A telescopic lift column has a square middle stage, 146 mm wide with 13 mm corners, that slides inside an outer tube. This part hangs under the stage's floor and carries its four lower glide pads.

- Floor: 28 mm thick, with 6.6 mm holes at ±64.3 mm in both directions. The M6 threads above it, in the tube, are 20 mm deep.
- Pads: one on each outer face, 118 mm wide and 20 high, each with two 8 mm pegs at ±18 mm, 4 mm long, that pass through a 1.2 mm backing.
- On two adjoining faces, M6 screws at ±50 mm must push the pad outwards, and be turned from outside.
- Inside, two belt pulleys run, 30 mm in radius with the belt, centred at (±32.5, 31).
- Fully lowered, the floor stands 37 mm above a foot plate, and its buffers give by 3 mm.
- One pad may press inwards with 2 kN.
- 60 a year.

The pads should sit as low as they can, because the distance between pad rows carries the arm's moment. I make the ring 31 mm high, which leaves 6 mm over the foot plate, or 3 with the buffers squeezed.

It is milled from 6061 plate in two set-ups, with the side holes drilled in a jig. The walls are 4 mm, enough for the pegs and clear of the belt. The inside corners have a 31 mm radius, so the corners are thick. The pad's ends lie over them and take the 2 kN there, not in the middle of a thin wall. The same thick corners give the M6 adjusting screws at ±50 more than 5 mm of thread.

Four M6 × 60 screws pass up through ring and floor. Their heads sit 15 mm deep, so 60 − 16 − 28 leaves 16 mm in the tube's thread. The counterbore is kept to 10.5 mm, as only about 1 mm of wall remains between it and the inside.

CAD program (CadQuery, mm):

```python
"""Middle skirt."""

import cadquery as cq

CLEAR = {3: 3.4, 4: 4.5, 5: 5.5, 6: 6.6, 8: 9, 10: 11}

WIDTH, CORNER = 146, 13
SCREW = 64.3  # tapped corners
PAD_H = 20
PAD_PEG_D = 8
PAD_PEG_AT = 18
GIB_SCREW_D = 6
GIB_SCREW_AT = 50
CARRIER_T, SKIRT_WALL, SKIRT_SINK = 28, 4, 10.5
CARRIER_Z = 110 - CARRIER_T
SKIRT_BOTTOM = 51
SKIRT_INSIDE_CORNER = 31


def rounded(width, corner, height):
    return (
        cq.Workplane("XY")
        .box(width, width, height, centered=(True, True, False))
        .edges("|Z")
        .fillet(corner)
    )


inside, height = WIDTH - 2 * SKIRT_WALL, CARRIER_Z - SKIRT_BOTTOM
ring = rounded(WIDTH, CORNER, height).cut(rounded(inside, SKIRT_INSIDE_CORNER, height))

# tube
ring = (
    ring.faces("<Z")
    .workplane(origin=(0, 0, 0))
    .rect(2 * SCREW, 2 * SCREW, forConstruction=True)
    .vertices()
    .cboreHole(CLEAR[6], SKIRT_SINK, 15)
)

# pegs, through all four walls
pegs = [(-PAD_PEG_AT, PAD_H / 2), (PAD_PEG_AT, PAD_H / 2)]
for plane in ("YZ", "XZ"):
    ring = ring.cut(
        cq.Workplane(plane).pushPoints(pegs).circle(PAD_PEG_D / 2).extrude(WIDTH, both=True)
    )

# the M6 adjusting screws (gib screws), on two outer faces of the ring
gibs = [(-GIB_SCREW_AT, PAD_H / 2), (GIB_SCREW_AT, PAD_H / 2)]
for plane, origin, depth in (
    ("YZ", (WIDTH / 2, 0, 0), -12),
    ("XZ", (0, WIDTH / 2, 0), 12),
):
    ring = ring.cut(
        cq.Workplane(plane, origin=origin)
        .pushPoints(gibs)
        .circle(GIB_SCREW_D / 2)
        .extrude(depth)
    )

result = ring
```
